- Locks the removable cover of an outdoor electric box: turns on the cover and drops into a fixed lock plate.
- Datum: the pivot rivet's axis, looking at the cover.
- Rivet shoulder 5.5 across; 2.2 between the cover's face and the rivet's head.
- Lock plate: horizontal, 1.5 thick, top face 0.8 below the axis, 31 wide, centred 32 to the left. Its slot is 21 wide and 3.2 front to back.
- Over the lock plate the cover backs the latch down to 0.5 above the axis; beside the plate, down to 6.3 below it.
- Must take a 9.5 padlock shackle or a flat ribbon seal below the plate, either of which stops it rising.
- Must stay shut unaided, and lift with a gloved thumb.
- Pull on the cover: 250 N forward.
- Rain, no upkeep. 100,000 a year.

Gravity can keep this latch shut, so it needs no spring. An arm lies on the lock plate, and a tongue hangs through the slot. The tongue is an arc about the pivot, 16 wide on a mean radius of 32.3, so it swings through a 21 mm slot without rubbing its ends.

The pull bends the tongue between the plate's lower edge and the cover's edge, 2.8 mm apart. In 1.9 mm sheet that gives 250 x 2.8/(16 x 1.9²/6) = 73 MPa, modest for quarter-hard 304. The thickness leaves 0.3 of play under the rivet's head.

The tongue's end carries a 10 mm eye with 3 mm of metal to the tongue's edge, and 2.5 mm above the eye a 9 x 3 slot for the ribbon.

The arm's slanted end is bent forward as a thumb tab, 12 wide, with rounded corners. The part is stamped, and stainless needs no coating that the swinging would wear off.

The part in OpenSCAD (millimetres):

```openscad
// Latch.

$fn = 192;

T = 1.52;  // 16 gauge sheet of the hasp, which is the lock plate
HASP_W = 31;
PIVOT = [32, 2.3];
LATCH_HUB_R = 7.5;
LATCH_T = 1.9;
LATCH_PLAY = 0.3;
TONGUE_R = 32.3;
TONGUE_W = 16;
EYE_ANGLE = 215;
EYE_D = 10;  // for a 3/8 in padlock
SEAL_SLOT = [9, 3];  // for a ribbon seal
SEAL_AT = [-30.8, -9.6];
THUMB_EDGE = [-21, -35];  // the arm's slanted end is bent up as a thumb tab
THUMB_W = 12;
THUMB_H = 7;
THUMB_R = 3;
SHOULDER_D = 5.5;
eps = 0.01;

function toward(point, length, angle) = point + length * [cos(angle), sin(angle)];

function unit(v) = v / norm(v);

// Short arc from p to q, clockwise for a positive radius.
function radius_arc(p, q, r) =
    let (
        d = q - p,
        s = -sign(r),
        h = sqrt(max(0, r * r - d * d / 4)),
        c = (p + q) / 2 + s * h * unit([-d.y, d.x]),
        start = atan2(p.y - c.y, p.x - c.x),
        sweep = s * 2 * asin(min(1, norm(d) / 2 / abs(r))),
        n = max(2, ceil($fn * abs(sweep) / 360))
    )
    [for (i = [0:n]) toward(c, abs(r), start + sweep * i / n)];

function round_corner(a, b, c, r) =
    let (
        u = unit(a - b),
        v = unit(c - b),
        d = r / tan(acos(u * v) / 2)
    )
    radius_arc(b + d * u, b + d * v, sign(cross(u, v)) * r);

// Corner points with a radius for each; 0 leaves the corner sharp.
function rounded(points, radii) =
    let (n = len(points))
    [for (i = [0:n - 1])
        each radii[i] == 0
            ? [points[i]]
            : round_corner(points[(i + n - 1) % n], points[i], points[(i + 1) % n], radii[i])];

EYE_AT = toward([0, 0], TONGUE_R, EYE_ANGLE);
REST = T - PIVOT.y;

// About its pivot. The arm lies on the hasp; the tongue is an arc that swings through the hasp's slot.
module latch_plan() {
    heel = HASP_W / 2 + 2 - PIVOT.x;
    outer = TONGUE_R + TONGUE_W / 2;
    inner = TONGUE_R - TONGUE_W / 2;
    tips = [for (r = [outer, inner]) toward([0, 0], r, EYE_ANGLE)];

    difference() {
        offset(r = 1) offset(delta = -1)
            offset(r = -1) offset(delta = 1)
                union() {
                    polygon(concat(
                        rounded(
                            [[-inner, REST], [heel, REST], [heel + 4, -4], [0, -4], [0, LATCH_HUB_R],
                             [THUMB_EDGE[0], LATCH_HUB_R], [THUMB_EDGE[1], REST], [-outer, REST]],
                            [0, 2, 2, 0, 0, 5, 2, 0]),
                        [for (p = radius_arc([-outer, REST], tips[0], -outer)) p],
                        [for (a = [0:360 / $fn:180]) toward(EYE_AT, TONGUE_W / 2, EYE_ANGLE + a)],
                        radius_arc(tips[1], [-inner, REST], inner)
                    ));
                    circle(LATCH_HUB_R);
                }
        circle(d = SHOULDER_D + LATCH_PLAY);
        translate(EYE_AT)
            circle(d = EYE_D);
        translate(SEAL_AT)
            hull()
                for (side = [-1, 1])
                    translate([side * (SEAL_SLOT.x - SEAL_SLOT.y) / 2, 0])
                        circle(d = SEAL_SLOT.y);
    }
}

// Section of the bent tab, from inside the arm's edge outward and up.
module thumb_section() {
    polygon(rounded(
        [[-1, 0], [2 * LATCH_T, 0], [2 * LATCH_T, THUMB_H],
         [LATCH_T, THUMB_H], [LATCH_T, LATCH_T], [-1, LATCH_T]],
        [0, 2 * LATCH_T, 0, 0, LATCH_T, 0]));
}

module thumb_front() {
    hull() {
        translate([-THUMB_W / 2, -1])
            square([THUMB_W, 1]);
        for (side = [-1, 1])
            translate([side * (THUMB_W / 2 - THUMB_R), THUMB_H - THUMB_R])
                circle(THUMB_R);
    }
}

module thumb() {
    intersection() {
        rotate([90, 0, 90])
            linear_extrude(THUMB_W + 2 * eps, center = true)
                thumb_section();
        rotate([90, 0, 0])
            linear_extrude(6 * LATCH_T, center = true)
                thumb_front();
    }
}

union() {
    linear_extrude(LATCH_T)
        latch_plan();
    translate([(THUMB_EDGE[0] + THUMB_EDGE[1]) / 2, (LATCH_HUB_R + REST) / 2, 0])
        rotate([0, 0, atan2(LATCH_HUB_R - REST, THUMB_EDGE[0] - THUMB_EDGE[1])])
            thumb();
}
```
